A car's battery stands on edge between two plastic walls, and this part takes up the play on one side so that the battery doesn't rattle and still lifts out by hand. The gap is 2 mm; above the chassis plate, the battery's flat side runs from 23.3 to 46.7 mm, and the wall facing it is 55 mm long at its top, 36.5 mm up. It is pushed with up to 26 N in a crash, sees indoor temperatures, stays on the wall when the battery is changed, and is needed 1,000 times a year.

Soft foam fills a gap that varies with the battery's wrapping and the wall's draft, which a moulded spring would do less evenly. Self-adhesive sheet is cut with a steel-rule die, so the tool costs little and the pad stays on the wall.

I take 3 mm foam. In the 2 mm gap it is squeezed by 1 mm, a third of its thickness, so it still presses if the gap is a few tenths wider.

It is 54 x 12 mm. Placed from 24 to 36 mm above the plate, it lies wholly on the battery's flat side and stops just under the wall's top edge, where a sliding battery would peel it. The corners have a 1 mm radius for the same reason. A 26 N push over 648 mm² is 0.04 MPa. How far the foam sets over months is to be tested.

The model, in CadQuery:

```python
"""Battery pad, drawn flat: x runs along the wall, y up it, and z from the battery toward the wall.
The origin is in the middle of the battery's side of the pad, 30 mm above the chassis plate."""

import cadquery as cq

PAD_T = 3
PAD_L = 54
PAD_H = 12

pad = (
    cq.Workplane("XY")
    .rect(PAD_L, PAD_H)
    .extrude(PAD_T)
    .edges("|Z")
    .fillet(1)
)

result = pad
```
